Design the sheet from which a servo motor's stator pack is stacked, 63 mm long. We need 3.6 million sheets a year.

The pack carries twelve coils, one round each tooth. Each has 60 turns of 0.6 mm wire, laid by a 1.5 mm needle that enters from the bore. Film 0.25 mm thick lines the slots. The ten-pole rotor is 45.0 mm over its bandage and turns at up to 4,500 rpm.

Outside is an aluminium housing bored to 75.00 mm. The pack must still grip it at 100 °C and pass on 9.55 N m. A 2 mm dowel in the housing keys the pack as well: its tip lies 35.1 mm above the axis and 9.7 mm to one side, in line with a tooth.

End insulators locate by three 1.9 mm pegs, evenly spaced on a 34.8 mm radius. Sheets must hold together without welds that would short them.

Ten poles at 4,500 rpm give 375 Hz, so eddy losses decide the sheet: 0.35 mm M270-35A. At millions a year it comes from a progressive die. The coil carries bonding varnish, and baking joins the pack without a metal bridge.

The outside is 75.09 mm. That 0.09 of interference lasts until the housing and pack are about 104 K warmer than at assembly size, near 125 °C. The bore is 46 mm, which leaves a 0.5 mm running gap.

Teeth are 5.8 mm wide, and the yoke is 3.9 behind the middle of a slot. Each slot has about 86 mm² for 34 mm² of copper; the rest takes liner, resin and the needle's way. Slot openings are 2.2 mm, so the 1.5 mm needle has 0.35 a side.

The three 2 mm peg holes and the dowel's notch all lie behind teeth, where the flux divides and the yoke can best spare the steel. The notch is 2.05 mm wide, and its floor clears the dowel's tip by 0.2.

CAD program (FreeCAD, mm):

```python
"""Stator lamination."""

import math
import FreeCAD as App
import Part
from FreeCAD import Vector

STATOR_D = 75
TEETH = 12
STATOR_BORE = 46
SHRINK_FIT = 0.09  # tight up to 125 C; the frame reaches 100 C at most, and a dowel keys the pack besides
LAM_T = 0.35
TOOTH_W, SLOT_OPENING = 5.8, 2.2
SLOT_IN, SLOT_OUT, SLOT_R = 24.6, 33.6, 0.75
PEG_CIRCLE_R = 34.8
PEG_HOLE = 2
PEGS = 3
STATOR_TURN = 105  # how far the pack is turned in the upright motor, which brings a slot to the top; here a tooth lies on the x axis
STATOR_PIN_X = 9.7
STATOR_PIN_Y = 35.1
STATOR_NOTCH_W, STATOR_NOTCH_PLAY = 2.05, 0.2

ORIGIN, Z = Vector(0, 0, 0), Vector(0, 0, 1)


def polar(r, angle):
    return r * math.cos(math.radians(angle)), r * math.sin(math.radians(angle))


def on_stator(x, y):
    """A place of the upright motor in the stator's own coordinates."""
    return polar(math.hypot(x, y), math.degrees(math.atan2(y, x)) - STATOR_TURN)


def slot_half_width(u, inset=0):
    """Half the width of a slot at u from the axis, inset from the teeth's flanks."""
    a = math.pi / TEETH
    return (u * math.sin(a) - TOOTH_W / 2 - inset) / math.cos(a)


def slot_corners(inset=0):
    near, far = SLOT_IN + inset, SLOT_OUT - inset
    return [(near, -slot_half_width(near, inset)), (far, -slot_half_width(far, inset)), (far, slot_half_width(far, inset)), (near, slot_half_width(near, inset))]


def prism(corners):
    points = [Vector(x, y, 0) for x, y in corners]
    return Part.Face(Part.makePolygon(points + points[:1])).extrude(Vector(0, 0, LAM_T))


def slot_outline(inset=0):
    """A closed slot on the x axis."""
    slot = prism(slot_corners(inset))
    upright = [e for e in slot.Edges if e.BoundBox.ZLength > LAM_T / 2]
    return slot.makeFillet(SLOT_R - inset, upright)


def stator_outline(outside, bore):
    # the seams of the rim and the bore lie where the notch and a slot opening cut them away
    x, y = on_stator(STATOR_PIN_X, STATOR_PIN_Y)
    disc = Part.makeCylinder(outside / 2, LAM_T).rotated(ORIGIN, Z, math.degrees(math.atan2(y, x)))
    hole = Part.makeCylinder(bore / 2, LAM_T).rotated(ORIGIN, Z, 180 / TEETH)
    slot = slot_outline()
    opening = Part.makeBox(6, SLOT_OPENING, LAM_T, Vector(SLOT_IN - 3, -SLOT_OPENING / 2, 0))
    cuts = [hole]
    for i in range(TEETH):
        angle = (i + 0.5) * 360 / TEETH
        cuts += [slot.rotated(ORIGIN, Z, angle), opening.rotated(ORIGIN, Z, angle)]
    return disc.cut(cuts)


def stator_notch():
    """The notch in the rim that runs onto the frame's dowel."""
    w, floor = STATOR_NOTCH_W / 2, STATOR_PIN_Y - STATOR_NOTCH_PLAY
    return [on_stator(STATOR_PIN_X + x, y) for x, y in ((-w, floor), (w, floor), (w, floor + 2.2), (-w, floor + 2.2))]


lamination = stator_outline(STATOR_D + SHRINK_FIT, STATOR_BORE)
pegs = [Part.makeCylinder(PEG_HOLE / 2, LAM_T, Vector(*polar(PEG_CIRCLE_R, i * 360 / PEGS), 0)) for i in range(PEGS)]
lamination = lamination.cut(pegs + [prism(stator_notch())])

result = lamination
Part.show(result)
```
